Two brake pads hang in a gap under the bridge of a caliper, and they rattle unless something presses them toward the axle.

Take the middle of the gap's flat roof as the datum.
- The gap is 22.8 mm wide. A steel pad plate, 4 mm thick, stands at each side of it, with its top edge 6.5 mm below the roof.
- As the linings wear, one plate moves up to 7 mm toward the other.
- The roof meets the gap's sides in 4 mm radii, so only the middle 14.8 mm of its width is flat.
- The bridge above the roof is 67.5 mm across at roof level. Both flanks lean inward by 8° going up, and are free.
- Press both plates down with about 20 N in all.
- The part must stay on the caliper when the pads are out, and go on from below without tools or screws.
- Heat from the pads, salt and spray.
- One per caliper, 20,000 a year.

One bent strip can both press and hold itself: 0.3 mm spring stainless 301, blanked and formed, with inside bends of 1.2 mm, four times the thickness.

In the middle it bows down into a flat belly, 8 mm long between its corners, that rests on the plates' edges. The belly is 22.2 mm wide, nearly the whole gap, so it covers both plates and still covers the one that moves in. From there the bow rises to the roof, where its feet take the reaction. It narrows to 14 mm at the knees and 10 mm at the legs.

The legs go up round the bridge. Because the flanks lean inward, a crease about 6.5 mm above the roof hooks behind the wider part, with about 0.3 mm of pinch a side. The tips flare outward, so the spring snaps on from below.

The shape is drawn as it sits. The strip is formed with a deeper belly to give the force, estimated at 20 N and to be tested.

The model, in FreeCAD:

```python
"""Pad spring. A bow: its belly presses on both plates, its feet lie on the roof, and its legs snap round the bridge.

The origin is under the middle of the belly, 6.7 mm below the gap's roof; x runs across the bridge and z up.
In the constants, V is the distance from the axle, and Z runs along the axle.
"""

from math import radians, tan
import FreeCAD as App
import Part
from FreeCAD import Vector

DISC_T = 5
STOCK = 1.5  # on cast faces that are machined
MOUTH_Z, BODY_DRAFT = -14.5, 1.5
BODY_PART = MOUTH_Z - STOCK
FLOOR_Z = 12.5
BRIDGE_U, BRIDGE_V, BRIDGE_LEAN = 34.5, (139, 167), 8  # its flanks lean in, so that the pad spring hooks behind them
ROOF_V = 142.5
PISTON_L = 27.5
PLATE_T = 4
LINING_T = 3.5
DISC_PLAY = 0.8
PAD_TOP = 136
STRIP_T, STRIP_R = 0.3, 1.2
INSULATOR_T = 1.2
PISTON_Z = FLOOR_Z - PISTON_L  # the piston's rim
NEAR_PAD_Z = PISTON_Z - STRIP_T - INSULATOR_T  # the plate's back
STROKE = DISC_T + DISC_PLAY  # new linings meet here; worn to 1 mm, they let the pistons go 5 further
FINGER_Z = NEAR_PAD_Z - 2 * (PLATE_T + LINING_T) - STROKE
GAP_W, GAP_Z = MOUTH_Z - FINGER_Z, (MOUTH_Z + FINGER_Z) / 2
SPRING_W, SPRING_KNEE_W, SPRING_LEG_W, SPRING_BELLY, SPRING_KNEE, SPRING_PRESS = GAP_W - 0.6, 14, 10, 8, 20, 0.2
SPRING_HOOK, SPRING_FLARE = 7, Vector(2.2, 0, 2.6)  # the crease's corner, before it is rounded, is this far above the foot's middle line; each leg ends in a lead-in


def strip(points):
    """The section of a bent strip round its middle line."""
    ways = [(q - p).normalize() for p, q in zip(points, points[1:])]

    # the ends of the middle line's straights and the middles of its bends, each with its direction
    radius = STRIP_R + STRIP_T / 2
    middle = [(points[0], ways[0])]
    for p, a, b in zip(points[1:-1], ways, ways[1:]):
        setback = radius * (b - a).Length / (a + b).Length
        inset = radius * (2 / (a + b).Length - 1)
        middle += [
            (p - a * setback, a),
            (p + (b - a).normalize() * inset, (a + b).normalize()),
            (p + b * setback, b),
        ]
    middle.append((points[-1], ways[-1]))

    left = [p + Vector(-w.z, 0, w.x) * (STRIP_T / 2) for p, w in middle]
    right = [p - Vector(-w.z, 0, w.x) * (STRIP_T / 2) for p, w in middle]
    edges = []
    last = right[0]
    for side in (left, right[::-1]):
        edges.append(Part.LineSegment(last, side[0]).toShape())
        last = side[0]
        for start, mid, end in zip(side[1:-1:3], side[2:-1:3], side[3:-1:3]):
            edges.append(Part.LineSegment(last, start).toShape())
            edges.append(Part.Arc(start, mid, end).toShape())
            last = end
        edges.append(Part.LineSegment(last, side[-1]).toShape())
        last = side[-1]
    return Part.Face(Part.Wire(edges))


def flank(v):
    """The bridge's half width in the middle of the pads' gap."""
    return BRIDGE_U - (v - BRIDGE_V[0]) * tan(radians(BRIDGE_LEAN)) - (BODY_PART - GAP_Z) * tan(radians(BODY_DRAFT))


SPRING_FOOT = ROOF_V - PAD_TOP + SPRING_PRESS - STRIP_T / 2
SPRING_CREASE = Vector(flank(ROOF_V + SPRING_HOOK) - SPRING_PRESS - STRIP_T / 2, 0, SPRING_FOOT + SPRING_HOOK)
SPRING_HALF = [Vector(SPRING_BELLY / 2, 0, STRIP_T / 2), Vector(SPRING_KNEE, 0, SPRING_FOOT),
               Vector(flank(ROOF_V) + 2, 0, SPRING_FOOT), SPRING_CREASE, SPRING_CREASE + SPRING_FLARE]

belly, leg = (SPRING_BELLY / 2 + 1, SPRING_W / 2), (SPRING_KNEE + 6, SPRING_LEG_W / 2)
plan = [belly, (SPRING_KNEE, SPRING_KNEE_W / 2), leg, (2 * BRIDGE_U, leg[1])]
plan += [(x, -y) for x, y in plan[::-1]]
plan += [(-x, -y) for x, y in plan]
outline = Part.makePolygon([Vector(x, y, -1) for x, y in plan + plan[:1]])
blank = Part.Face(outline).extrude(Vector(0, 0, SPRING_HALF[-1].z + 2))

section = strip([Vector(-p.x, 0, p.z) for p in SPRING_HALF[::-1]] + SPRING_HALF)
bow = section.translated(Vector(0, -SPRING_W / 2, 0)).extrude(Vector(0, SPRING_W, 0))
spring = bow.common(blank)

result = spring
Part.show(result)
```
